Squeezed by hand, this hinged jaw drives a wire organizer onto the contacts of a data jack, then locks to the jaw below. With y from the jack's face and z up from the cable axis, it turns in two blind holes, 2.76 mm across, at y 17.1, z 8.2, in ears, from x ±7.03 to ±5.87. A groove 2.7 wide leads down to each hole from the ear's top, cut in from the outside to x ±6.3. The organizer, 14.05 wide and 14.9 high with back edges rounded by 0.8, must be pushed to y 28.2 with 68 N. The lower jaw meets it at z 0 and has keepers at x ±5.9 to ±7, with undersides near z -5.9 and rear ends at y 37.6. At 45° open, a 45° face from y 18.8, z 10.0 to y 19.3, z 10.5 must stop it against 10 N at its rear. That face is under the beak of the panel latch, which stands between the ears, 11.1 wide, in front of y 19.4. An 8 mm cable leaves along the axis. Jacks sit at 19 mm pitch; 1,000,000 a year, V-0 material.

I mould the jaw in PC-ABS V0 in a plain two-plate tool, so pins, barbs and claw must all open along z.

The cheeks are 1.05 thick and carry pins of 2.6. Each pin takes 34 N at 0.7 from its root, or 14 MPa. Bevels on the pins spread the cheeks as they ride over the ears.

A press wall 1.2 thick stands at y 27.9, so the pivots may give 0.3. It arches over the cable, pushes the organizer and ties the cheeks together.

Two legs reach down to z -7.9. Their barbs bite 0.5 under the keepers, and the catching faces are hooked by 10°, so an opening load pulls them inward. Sloping feet lead the barbs past the keepers and let a fingernail spread the legs.

A claw 8.8 wide comes up square against the 45° face and ends the swing. Over the legs' feet the jaw is 16.64 wide, inside the 19 pitch.

The part in FreeCAD (millimetres):

```python
"""Upper jaw."""

import FreeCAD as App
import Part
from FreeCAD import Vector
from math import radians, tan

DRAFT, SHUT_OFF = 0.5, 3.5
PLAY = 0.1
HOUSING_L = 19.4
JAW_W, JAW_Z, JAW_R, ROOF_Z, INNER_W = 16.5, 10.4, 0.5, 9.1, 14.4
JAW_FRONT, JAW_REAR, REAR_WALL, CUTOUT_Y, SEAM = 15, 35.3, 1.2, 20.3, 0.03
SEAM_FRONT, SEAM_REAR, SEAM_DROP, CORNER_R, INSIDE_R = 16.6, 33.1, 2, 1, 0.4
PIVOT_Y = 17.1
PIVOT_Z = 8.2
PIN_D = 2.6
PIN_TIP = 5.95
PIN_BEVEL = 0.65
RIB_Y, RIB_PITCH, RIB_L, RIB_W, RIB_H = 26.1, 2.15, 13.2, 0.5, 0.15
PRESS_Y, PRESS_T, PRESS_Z, PRESS_R = 27.9, 1.2, 0.3, 0.5
NOTCH_X, NOTCH_Y = 4.1, 30.9
NOTCH_Z, SKIRT_X = 7.6, 6.2  # the notches' floor and the rear wall's foot
LEG_REAR, LEG_Z, LEG_R = 37.9, -7.9, 0.8
CATCH_Z = 6.1
KEEPER_X = 7
KEEPER_REAR = 37.6
CATCH_BITE = 0.5
CATCH_HOOK = 10
FOOT_LEAD = 0.45
FOOT_RAMP = 38
CLAW_W, CLAW_Y, CLAW_Z, CLAW_T, CLAW_BACK = 8.8, 19.7, 8.3, 0.65, 22  # the upper jaw's stop
CABLE_D = 9
TROUGH_END = 43
PLATE_Y = HOUSING_L + PLAY
PLATE_T = 1.3
ORGANIZER_Y = PLATE_Y + PLATE_T


def lean(length, angle=DRAFT):
    """What the draft takes off a face over this length."""
    return length * tan(radians(angle))


def prism(points, sweep):
    """Solid swept from the face that these points enclose."""
    return Part.Face(Part.makePolygon([*points, points[0]])).extrude(sweep)


def cross_bar(outline, reach):
    """Bar across the jack with this outline in y and z, reaching this far to each side."""
    return prism([Vector(-reach, y, z) for y, z in outline], Vector(2 * reach, 0, 0))


def trapezoid_bar(y, length, foot_w, top_w, top=JAW_Z):
    """Bar along the jack, from the legs' foot up, with these widths at its foot and top."""
    corners = [(-foot_w / 2, LEG_Z), (foot_w / 2, LEG_Z), (top_w / 2, top), (-top_w / 2, top)]
    return prism([Vector(x, y, z) for x, z in corners], Vector(0, length, 0))


def both_sides(shape):
    """The shape and its mirror image on the other side of the jack."""
    return [shape, shape.mirror(Vector(0, 0, 0), Vector(1, 0, 0))]


def middle_normal(face):
    """The outward normal in the middle of a face."""
    u_min, u_max, v_min, v_max = face.ParameterRange
    return face.normalAt((u_min + u_max) / 2, (v_min + v_max) / 2)


JAW_NOSE = [(16.3, JAW_Z), (JAW_FRONT + lean(6), 8.4), (JAW_FRONT, 3.4), (SEAM_FRONT, 2.7), (SEAM_FRONT + lean(2.7, SHUT_OFF), SEAM), (SEAM_REAR, SEAM)]
SHIN = [(JAW_REAR + PLAY, SEAM - SEAM_DROP), (JAW_REAR + PLAY + lean(-LEG_Z), LEG_Z + FOOT_LEAD), (JAW_REAR + PLAY + FOOT_LEAD, LEG_Z)]
UPPER_LEG = [*SHIN, (LEG_REAR + PLAY, LEG_Z), (LEG_REAR, 0.3), (35.8, 4)]
UPPER_BACK = [(35.2, 5.8), (34.9, 8.2), (32.1, JAW_Z)]
RAMP_Z = LEG_Z + FOOT_LEAD / lean(1, FOOT_RAMP)


def hood_inside(back):
    """The inner faces of a jaw's roof and rear wall, in y and z."""
    (chamfer_y, chamfer_z), (top_y, _) = back[-2:]
    return [(CUTOUT_Y - INSIDE_R, ROOF_Z), (top_y - 0.4, ROOF_Z), (chamfer_y - REAR_WALL, chamfer_z - 0.6), (JAW_REAR - REAR_WALL, SEAM_DROP)]


def jaw_shell(outline, back):
    """What both jaws share: cheeks, hood, grip ribs, pivot pins and press wall."""
    jaw = cross_bar(outline, JAW_W)
    jaw = jaw.makeFillet(CORNER_R, [
        e for e in jaw.Edges
        if abs(e.CenterOfMass.x) < 1 and e.CenterOfMass.z > NOTCH_Z
    ])
    jaw = jaw.common(trapezoid_bar(0, TROUGH_END, JAW_W - 2 * lean(LEG_Z), JAW_W - 2 * lean(JAW_Z)))
    jaw = jaw.makeFillet(JAW_R, [
        e for f in jaw.Faces
        if abs(f.CenterOfMass.x) < 1 and middle_normal(f).z > 0
        for e in f.Edges
        if abs(e.CenterOfMass.x) > 1
    ])
    jaw = jaw.cut(trapezoid_bar(0, JAW_REAR, INNER_W - 2 * lean(LEG_Z), INNER_W - 2 * lean(JAW_Z)))

    hood = cross_bar(
        [(CUTOUT_Y - INSIDE_R, JAW_Z), *hood_inside(back), (JAW_REAR, SEAM_DROP), *(p for p in back if p[1] > SEAM_DROP)],
        INNER_W / 2 + PLAY,
    )
    hood = hood.makeFillet(CORNER_R, [
        e for e in hood.Edges
        if abs(e.CenterOfMass.x) < 1 and e.CenterOfMass.y > RIB_Y and e.CenterOfMass.z > NOTCH_Z - 1
    ])
    jaw = jaw.fuse(hood)
    jaw = jaw.makeFillet(INSIDE_R, [
        e for e in jaw.Edges
        if abs(e.CenterOfMass.x) > 1 and all(abs(v.Z - ROOF_Z) < SEAM for v in e.Vertexes)
    ])

    # Cut-out for the panel latch; its corners are round, since the cheeks bend there as the pins snap in
    corner_r = INSIDE_R + lean(JAW_Z)
    corner_x = INNER_W / 2 - corner_r
    cutout = cross_bar(
        [(JAW_FRONT, 0), (CUTOUT_Y + lean(JAW_Z), 0), (CUTOUT_Y, JAW_Z), (JAW_FRONT, JAW_Z)], corner_x
    )
    corner = Part.makeCone(
        corner_r, INSIDE_R, JAW_Z, Vector(corner_x, CUTOUT_Y - INSIDE_R, 0), Vector(0, 0, 1), 90
    )
    skirt = Part.makeBox(
        2 * SKIRT_X, REAR_WALL, SEAM_DROP - SEAM, Vector(-SKIRT_X, JAW_REAR - REAR_WALL, SEAM)
    )
    ribs = [
        Part.makeCylinder(
            RIB_W / 2, RIB_L, Vector(RIB_L / 2, RIB_Y + i * RIB_PITCH, JAW_Z + RIB_H - RIB_W / 2), Vector(-1, 0, 0)
        )
        for i in (-1, 0, 1)
    ]
    jaw = jaw.cut([cutout, *both_sides(corner)]).fuse([skirt, *ribs])

    # Pins, bevelled to ride over the housing's ears
    bevel_z = PIVOT_Z - PIN_D / 2 + PIN_BEVEL
    bevel = prism(
        [
            Vector(PIN_TIP - 2, 0, bevel_z + 3),
            Vector(PIN_TIP + 2, 0, bevel_z - 3),
            Vector(PIN_TIP - 2, 0, bevel_z - 3),
        ],
        Vector(0, JAW_REAR, 0),
    )
    pin = Part.makeCylinder(
        PIN_D / 2, INNER_W / 2 - PIN_TIP, Vector(PIN_TIP, PIVOT_Y, PIVOT_Z), Vector(1, 0, 0)
    ).cut(bevel)

    # Press wall: it arches over the cable, drives the organizer and keeps the cheeks from spreading
    wall_top = ROOF_Z + PLAY
    wall_lean = lean(wall_top - PRESS_Z)
    wall = cross_bar(
        [
            (PRESS_Y, PRESS_Z), (PRESS_Y + PRESS_T, PRESS_Z),
            (PRESS_Y + PRESS_T + wall_lean, wall_top), (PRESS_Y - wall_lean, wall_top),
        ],
        INNER_W / 2 + PLAY,
    )
    wall = wall.makeFillet(PRESS_R, [
        e for e in wall.Edges
        if abs(e.CenterOfMass.x) < 1 and e.CenterOfMass.y < PRESS_Y + SEAM and e.CenterOfMass.z < PRESS_Z + SEAM
    ])
    wall = wall.cut(
        Part.makeCylinder(CABLE_D / 2 + PLAY, JAW_REAR, Vector(0, JAW_REAR, 0), Vector(0, -1, 0))
    )
    return jaw.fuse(both_sides(pin)).fuse(wall)


jaw = jaw_shell(JAW_NOSE + UPPER_LEG + UPPER_BACK, UPPER_BACK)
jaw = jaw.cut(
    trapezoid_bar(JAW_REAR, LEG_REAR - JAW_REAR + PLAY, INNER_W + 2 * lean(LEG_Z), INNER_W + 2 * lean(JAW_Z))
)

# Notches and cable exit
notch = prism(
    [
        Vector(NOTCH_X, NOTCH_Y, JAW_Z),
        Vector(NOTCH_X, NOTCH_Y, NOTCH_Z),
        *[Vector(INNER_W / 2 - lean(z), NOTCH_Y, z) for z in (NOTCH_Z, JAW_Z)],
    ],
    Vector(0, JAW_REAR - NOTCH_Y, 0),
)
cable_exit = Part.makeCylinder(CABLE_D / 2, JAW_REAR - NOTCH_Y, Vector(0, JAW_REAR, 0), Vector(0, -1, 0))
jaw = jaw.cut(both_sides(notch)).cut(cable_exit)

# Claw that comes up under the latch's beak and stops the swing
claw = cross_bar(
    [
        (CLAW_Y, CLAW_Z), (CLAW_Y, CLAW_Z - CLAW_T), (ORGANIZER_Y, CLAW_Z - CLAW_T), (CLAW_BACK, ROOF_Z + PLAY),
        (CUTOUT_Y + lean(JAW_Z - ROOF_Z - PLAY), ROOF_Z + PLAY), (CUTOUT_Y + lean(JAW_Z - ROOF_Z - PLAY), CLAW_Z),
    ],
    CLAW_W / 2,
)
jaw = jaw.fuse(claw)


def barb_section(x, front, bottom, top):
    """Rectangle across a barb, from this front to the keeper's rear."""
    corners = [(front, bottom), (KEEPER_REAR, bottom), (KEEPER_REAR, top), (front, top), (front, bottom)]
    return Part.makePolygon([Vector(x, y, z) for y, z in corners])


# Barbs, ramped below and in front, and hooked on top so that a load draws them in
barb_x = KEEPER_X - CATCH_BITE
root_top = -CATCH_Z - lean(INNER_W / 2 - barb_x, CATCH_HOOK)
barb = Part.makeLoft(
    [
        barb_section(INNER_W / 2, JAW_REAR + 0.3, RAMP_Z, root_top),
        barb_section(barb_x, JAW_REAR + 1, -CATCH_Z - 0.3, -CATCH_Z),
    ],
    True,
    True,
)
jaw = jaw.fuse(both_sides(barb))

# The ramp runs on through each foot, where a fingernail also gets under the leg
jaw = jaw.cut(
    trapezoid_bar(JAW_REAR, LEG_REAR - JAW_REAR + PLAY, INNER_W + 2 * FOOT_LEAD, INNER_W, top=RAMP_Z)
)
envelope = Part.makeBox(2 * JAW_W, LEG_REAR + PLAY, 3 * JAW_Z, Vector(-JAW_W, 0, LEG_Z))
envelope = envelope.makeFillet(LEG_R, [e for e in envelope.Edges if abs(e.CenterOfMass.x) < 1])
jaw = jaw.common(envelope)

result = jaw.removeSplitter()
Part.show(result)
```
